For an outrunner motor on a quadcopter, design the rotating cap that links the magnet ring to the shaft and seats the propeller; it turns at up to 35,700 rpm, passes 0.19 N m, and should let cooling air reach the windings. Heights are from the motor's mounting face: the steel ring, 29 mm outside and 27.2 mm inside, ends at 13.5 mm, its fourteen magnets, each 4.6 mm wide, end at 12.2 mm, and the fixed windings reach 13.2 mm. The shaft has a 5.535 mm seat above a collar at 14 mm, and the propeller's 12.2 mm plastic hub sits at 18 mm, clamped by a nut on the shaft; yearly need is 8,000.

Thrust goes from the nut straight into the shaft, so the cap mainly carries torque. Six spokes share it: 0.19 N m at 6.6 mm radius is 4.8 N on each. They can be 1.4 mm wide, and the six windows between them let air through to the copper. Corners of 1.1 mm radius ease the stress at their ends.

7075-T6 is light and strong at this speed. The round form is turned; the windows, notches and grooves are milled.

The inner face is at 14 mm, 0.8 mm above the windings. A 27.24 mm spigot presses into the steel ring and centres it. Fourteen notches, 4.7 mm wide, in the spigot's lower edge leave 1 mm fingers that space the magnets during gluing.

The bore is 5.5 mm, a 0.035 mm press on the shaft. The propeller's seat is 12 mm across with twelve V-grooves 0.25 mm deep, into which the plastic hub beds, so it does not rely on friction alone.

The part in build123d (millimetres):

```python
"""Bell."""

from build123d import *

HANGING = (Align.CENTER, Align.CENTER, Align.MAX)
BELL_D = 29
RING_WALL = 0.9
RING_Z = 3.5
RING_H = 10
RING_BORE, RING_TOP = BELL_D - 2 * RING_WALL, RING_Z + RING_H
RIM_Z, RIM_CHAMFER, SEAT_Z, SEAT_D = 15, 0.8, 18, 12
SERRATIONS, SERRATION_DEEP = 12, 0.25  # V-grooves in the propeller's seat
SPOKES, SPOKE_W, SPOKE_ROOT_Z, WINDOW_IN, WINDOW_OUT, WINDOW_R = 6, 1.4, 16.2, 6.6, 12.2, 1.1
BELL_INSIDE, BELL_CEILING, BELL_BORE = 24.8, 14, 5.5
STATOR_H = 7
STATOR_Z = 5.2
STATOR_TOP = STATOR_Z + STATOR_H
POLES = 14
NOTCH_W = 4.7
FINGER_H = 1
RING_PRESS = 0.04
LEAD_IN = 0.3


def section(points):
    """The half section (r, z) of a round piece, ready to revolve about z."""
    with BuildSketch(Plane.XZ) as shape:
        Polygon(*points, align=None)
    return shape.sketch


def bell_window():
    with BuildSketch() as window:
        Circle(WINDOW_OUT)
        Circle(WINDOW_IN, mode=Mode.SUBTRACT)
        with PolarLocations(0, SPOKES):
            Rectangle(BELL_D, SPOKE_W, align=(Align.MIN, Align.CENTER), mode=Mode.SUBTRACT)
        fillet(window.vertices(), WINDOW_R)
    return window.sketch


rim, spigot, bore, low, c = BELL_D / 2, (RING_BORE + RING_PRESS) / 2, BELL_BORE / 2, STATOR_TOP - FINGER_H, LEAD_IN
with BuildPart() as bell:
    revolve(section([(bore, BELL_CEILING + c), (bore, SEAT_Z), (SEAT_D / 2 - c, SEAT_Z), (SEAT_D / 2, SEAT_Z - c), (SEAT_D / 2, SPOKE_ROOT_Z + 0.5), (SEAT_D / 2 + 0.5, SPOKE_ROOT_Z),
                     (WINDOW_OUT, RIM_Z), (rim - RIM_CHAMFER, RIM_Z), (rim, RIM_Z - RIM_CHAMFER), (rim, RING_TOP), (spigot, RING_TOP), (spigot, low + c), (spigot - c, low),
                     (BELL_INSIDE / 2, low), (BELL_INSIDE / 2, BELL_CEILING), (bore + c, BELL_CEILING)]), Axis.Z)
    extrude(bell_window(), amount=SEAT_Z, mode=Mode.SUBTRACT)
    with Locations((0, 0, STATOR_TOP)), PolarLocations(RING_BORE / 2, POLES):  # the fingers between these notches space the magnets
        Box(4, NOTCH_W, 2 * FINGER_H, align=HANGING, mode=Mode.SUBTRACT)
    with BuildSketch(Plane.YZ) as vee:
        with Locations((0, SEAT_Z)):
            RegularPolygon(SERRATION_DEEP, 4)
    groove = extrude(vee.sketch, amount=WINDOW_IN, mode=Mode.PRIVATE)
    with PolarLocations(0, SERRATIONS, start_angle=180 / SERRATIONS):  # the propeller's hub beds into them
        add(groove, mode=Mode.SUBTRACT)

result = bell.part
```
